A track's drive shaft leaves the robot's watertight hull here, and this piece must hold its bearing and keep the water out. Measure outward along the shaft from the hull wall's inner face, in mm.

The gearbox lies on that face, with a spigot 41.92 across reaching to 6. Wall and track plate together end at 9. The plate's hole is 50.06, the wall's 50.4. Four M5 screws on a 62 circle run through everything into the gearbox. The gearbox's face and these screws are bedded on the wall in sealant, which shuts the way into the hull between gearbox and wall. The 6004 bearing, 20 × 42 × 12, starts at 6.5. From 18.5 the shaft has a 25 mm collar, on which a 25 × 35 × 7 seal runs. The wheel outside leaves a space 110 across, out to 51.

The bearing takes 164 N of the peak belt pull. The crew hoses the robot down, so water must get neither past the shaft nor round the seal. Make 400 a year.

Bearing, seal and gearbox spigot must share one axis, so the piece is turned from 6061-T6 with all three seats cut in one chucking.

A 50 mm body centres it in the track plate, and a flange 76 × 6 takes the four screws. The bore is 41.98: 0.02 tight on the bearing and a close slide over the gearbox spigot. A shoulder down to 35 stops the bearing's outer ring and begins the seal's seat. The nose closes to 28, which holds the seal in and clears the collar by 1.5.

Water could still creep round the spigot. A groove 44.3 across and 2 wide leaves a gap of 1.19 there, which squeezes a 1.5 mm O-ring by 21%. The body starts 0.5 outside the wall's inner face, so it never holds the gearbox off the wall.

The part in CadQuery (millimetres):

```python
"""Bearing housing. Seats for the gearbox's spigot with its O-ring, for a 6004, and for the 25 x 35 x 7 seal.

z = 0 is the body's inner end, 0.5 outside the hull wall's inner face, and z points outward.
Places named _X are measured from the robot's middle; the wall's inner face is at WALL_X.
"""

import cadquery as cq

HULL_T = 3
CLEAR = {3: 3.4, 4: 4.5, 5: 5.5, 6: 6.6, 8: 9}
LEAD_IN = 0.5
HULL_X = 142
WALL_X = HULL_X - HULL_T
INNER_T = 6
INNER_X = HULL_X + INNER_T
BEARING = {6004: (20, 42, 12, 27), 6001: (12, 28, 8, 17.1), 6902: (15, 28, 7, 19.2)}
GRIP_METAL = 0.02
GEARBOX_PCD = 62
GEARBOX_BOSS = 6
HOUSING_D, HOUSING_FLANGE_D, HOUSING_FLANGE_T, HOUSING_L, HOUSING_LIP = 50, 76, 6, 29, 2
SPIGOT_GAP = 0.5
HOUSING_X = WALL_X + 0.5
SEAL_D, SEAL_W = 35, 7
LIP_D = 28
O_GROOVE_D = 44.3
O_GROOVE_W = 2
O_GROOVE_IN = 2

HOUSING_BEARING_X = WALL_X + GEARBOX_BOSS + SPIGOT_GAP
COLLAR_X = HOUSING_BEARING_X + BEARING[6004][2]
SEAL_X = HOUSING_X + HOUSING_L - HOUSING_LIP - SEAL_W

# Places along the piece's own z
FLANGE_Z = INNER_X - HOUSING_X
COLLAR_Z = COLLAR_X - HOUSING_X
LIP_Z = SEAL_X + SEAL_W - HOUSING_X


def disc(diameter, start, length):
    """A cylinder on the z axis."""
    return cq.Workplane("XY", origin=(0, 0, start)).circle(diameter / 2).extrude(length)


# Body and flange, bored for the bearing, the seal and the shaft
housing = (
    disc(HOUSING_D, 0, HOUSING_L)
    .union(disc(HOUSING_FLANGE_D, FLANGE_Z, HOUSING_FLANGE_T))
    .cut(disc(BEARING[6004][1] - GRIP_METAL, 0, COLLAR_Z))
    .cut(disc(SEAL_D, 0, LIP_Z))
    .cut(disc(LIP_D, 0, HOUSING_L))
)

# Lead-ins: both ends, the flange's rim, then the inner edges of the lip and the collar
inner_edges = [(LIP_D / 2, LIP_Z), (SEAL_D / 2, COLLAR_Z)]
housing = (
    housing.faces("<Z or >Z").edges().chamfer(LEAD_IN)
    .edges(cq.selectors.RadiusNthSelector(-1)).chamfer(LEAD_IN)
    .edges("%CIRCLE")
    .filter(lambda e: any(abs(e.radius() - r) < 0.01 and abs(e.Center().z - z) < 0.01 for r, z in inner_edges))
    .chamfer(LEAD_IN)
)

# O-ring groove
housing = housing.cut(disc(O_GROOVE_D, O_GROOVE_IN, O_GROOVE_W))

# Four places on a bolt circle
bolt_holes = (
    cq.Workplane("XY", origin=(0, 0, FLANGE_Z))
    .polarArray(GEARBOX_PCD / 2, 45, 360, 4)
    .circle(CLEAR[5] / 2)
    .extrude(HOUSING_FLANGE_T)
)

result = housing.cut(bolt_holes)
```
